We need the body of a wooden pull-along duck; every other piece hangs on it. Take x forward from midway between the wheels and z up from the floor, in mm.

Two 5 mm steel axles turn in it at (-29, 20) and (27.1, 19.3), and a 6 mm wing pin at (40, 49.5). Wheels and wings have their inner faces 25 apart, with 1 mm washers and 1 mm of total side play. The head is a 46 mm ball centred at (27.5, 93.2); its 13.9 mm tenon ends at z = 53.5.

A 2.5 mm cord with a 6.5 mm knot leaves the chest near z = 45, aimed 30° up. It must hold 90 N, and a 7.9 x 10 mm plug shuts the knot in from below.

A child leans on the back with 110 N. Keep 8 mm clear of the floor when the front axle drops 1.3 mm. 5,000 a year.

The neighbours leave 25 - 2 - 1 = 22 mm for the thickness, so the body is routed from planed beech board of that size, with the grain lengthwise.

The belly lies at z = 12, which still clears the floor by 10.8 mm when the front axle drops. About 4 mm of wood remains under the front bore. The bores are 5.5 and 6.5 mm, loose enough to turn when the wood swells. All 110 N on one axle gives 110 / (22 x 5) = 1.0 MPa.

The neck seat is a flat at z = 71.5, where the ball rests on the 15 mm rim of a socket 14 mm wide and 19 mm deep.

The cord hole is straight: 3.5 mm from the chest, then 8 mm out through the belly, so the knot bears on the step between them. The outer edges are rounded to 2 mm, and the rounding runs out at the neck seat.

CAD program (FreeCAD, mm):

```python
"""Body. The rounding of the edges runs out at the neck's flat."""

import math

import FreeCAD as App
import Part
from FreeCAD import Vector

BODY_T = 22
BODY_EDGE_R = 2
BELLY_Z, NECK_X, NECK_Z = 12, 27.5, 71.5
CHEST_X, CHEST_R = 21.5, 33  # chest and rump run into the belly at these x
RUMP_X, RUMP_R = -26.5, 37.5
TAIL_R, TAIL_TIP_R = 22.5, 4
BACK_X, BACK_Z, BACK_R = -16, 56.5, 46  # lowest point of the hollow back
RUNNING_PLAY = 0.5  # of axles and wing pin in the body
LEAD_IN = 0.5
GLUE_ROOM = 1  # beyond the end of the neck tenon
AXLE_D, PIN_D = 5, 6
WHEEL_D = 40
WHEELBASE = 58
THROW, THROW_ANGLE = 2, 20  # both front wheels are so far off their axle, and stand so much above straight ahead
PIVOT_X, PIVOT_Z = 40, 49.5  # low, so that the tread can't drag the wing on like a brake shoe
NECK_D, NECK_SEAT = 14, 18  # tenon turned on the head
CORD_RISE = 30
CORD_HOLE_D, CORD_HOLE_L, CORD_MOUTH_D, CORD_MOUTH_SUNK = 3.5, 40, 6, 2  # its narrow part and sunk mouth
POCKET_D = 8
DRILL_POINT = 118
LIP_X, LIP_D, LIP_DEPTH = 5, 6, 3  # a hole in the belly takes off the thin lip that the wide part leaves
REAR_X, REAR_Z = -WHEELBASE / 2, WHEEL_D / 2
FRONT_X = WHEELBASE / 2 - THROW * math.cos(math.radians(THROW_ANGLE))
FRONT_Z = WHEEL_D / 2 - THROW * math.sin(math.radians(THROW_ANGLE))
AXLES = [(REAR_X, REAR_Z), (FRONT_X, FRONT_Z)]
NECK_MOUTH_D = NECK_D + 2 * LEAD_IN
CORD_WAY = Vector(math.cos(math.radians(CORD_RISE)), 0, math.sin(math.radians(CORD_RISE)))
CHEST_FRONT = Vector(CHEST_X + CHEST_R, 0, BELLY_Z + CHEST_R)
CORD_MOUTH = CHEST_FRONT - CORD_WAY * CORD_MOUTH_SUNK
POCKET = CORD_MOUTH - CORD_WAY * CORD_HOLE_L  # the end of the wide part, where the knot bears

top = NECK_Z + BODY_EDGE_R
chest_end_x = CHEST_X + math.sqrt(CHEST_R**2 - (top - BELLY_Z - CHEST_R) ** 2)
tail_end = Vector(RUMP_X - RUMP_R + TAIL_R, 0, BELLY_Z + RUMP_R + TAIL_R)

back = Part.makeCylinder(
    BACK_R, 2 * BODY_T, Vector(BACK_X, -BODY_T, BACK_Z + BACK_R), Vector(0, 1, 0)
)
above_neck = Part.makeBox(200, 2 * BODY_T, 20, Vector(-100, -BODY_T, NECK_Z))

belly_front = Vector(CHEST_X, 0, BELLY_Z)
belly_rear = Vector(RUMP_X, 0, BELLY_Z)
rump_end = Vector(RUMP_X - RUMP_R, 0, BELLY_Z + RUMP_R)
back_top = Vector(BACK_X, 0, top)
chest_end = Vector(chest_end_x, 0, top)
diagonal = math.sqrt(0.5)
rump_middle = Vector(RUMP_X - RUMP_R * diagonal, 0, BELLY_Z + RUMP_R - RUMP_R * diagonal)
tail_middle = Vector(tail_end.x - TAIL_R * diagonal, 0, rump_end.z + TAIL_R * diagonal)

outline = Part.Wire(
    [
        Part.LineSegment(belly_front, belly_rear).toShape(),
        Part.Arc(belly_rear, rump_middle, rump_end).toShape(),
        Part.Arc(rump_end, tail_middle, tail_end).toShape(),
        Part.LineSegment(tail_end, back_top).toShape(),
        Part.LineSegment(back_top, chest_end).toShape(),
        Part.Arc(chest_end, CHEST_FRONT, belly_front).toShape(),
    ]
)
body = Part.Face(outline).extrude(Vector(0, BODY_T, 0))
body = body.translated(Vector(0, -BODY_T / 2, 0)).cut(back)

tail_tip = min(body.Edges, key=lambda e: e.CenterOfMass.distanceToPoint(tail_end))
body = body.makeFillet(TAIL_TIP_R, [tail_tip])
side_edges = [e for e in body.Edges if abs(e.CenterOfMass.y) > BODY_T / 4]
body = body.makeFillet(BODY_EDGE_R, side_edges)
body = body.cut(above_neck)

for x, z in AXLES:
    body = body.cut(
        Part.makeCylinder(
            (AXLE_D + RUNNING_PLAY) / 2, 2 * BODY_T, Vector(x, -BODY_T, z), Vector(0, 1, 0)
        )
    )
body = body.cut(
    Part.makeCylinder(
        (PIN_D + RUNNING_PLAY) / 2, 2 * BODY_T, Vector(PIVOT_X, -BODY_T, PIVOT_Z), Vector(0, 1, 0)
    )
)

neck_seat = Vector(NECK_X, 0, NECK_Z)
down = Vector(0, 0, -1)
body = body.cut(Part.makeCylinder(NECK_D / 2, NECK_SEAT + GLUE_ROOM, neck_seat, down))
body = body.cut(Part.makeCone(NECK_MOUTH_D / 2, NECK_D / 2, LEAD_IN, neck_seat, down))

# the cord's hole, from the wide part below to the mouth in the chest
drill_slope = math.tan(math.radians(DRILL_POINT / 2))
pocket_point = (POCKET_D - CORD_HOLE_D) / 2 / drill_slope
mouth_point = (CORD_MOUTH_D - CORD_HOLE_D) / 2 / drill_slope
cord_profile = Part.makePolygon(
    [
        Vector(-CORD_HOLE_L, 0, 0),
        Vector(-CORD_HOLE_L, POCKET_D / 2, 0),
        Vector(0, POCKET_D / 2, 0),
        Vector(pocket_point, CORD_HOLE_D / 2, 0),
        Vector(CORD_HOLE_L - mouth_point, CORD_HOLE_D / 2, 0),
        Vector(CORD_HOLE_L, CORD_MOUTH_D / 2, 0),
        Vector(2 * CORD_HOLE_L, CORD_MOUTH_D / 2, 0),
        Vector(2 * CORD_HOLE_L, 0, 0),
        Vector(-CORD_HOLE_L, 0, 0),
    ]
)
cord_hole = Part.Face(cord_profile).revolve(Vector(0, 0, 0), Vector(1, 0, 0), 360)
cord_hole.Placement = App.Placement(POCKET, App.Rotation(Vector(0, 1, 0), -CORD_RISE))
lip = Part.makeCylinder(LIP_D / 2, LIP_DEPTH, Vector(LIP_X, 0, BELLY_Z))

result = body.cut(cord_hole).cut(lip)
Part.show(result)
```
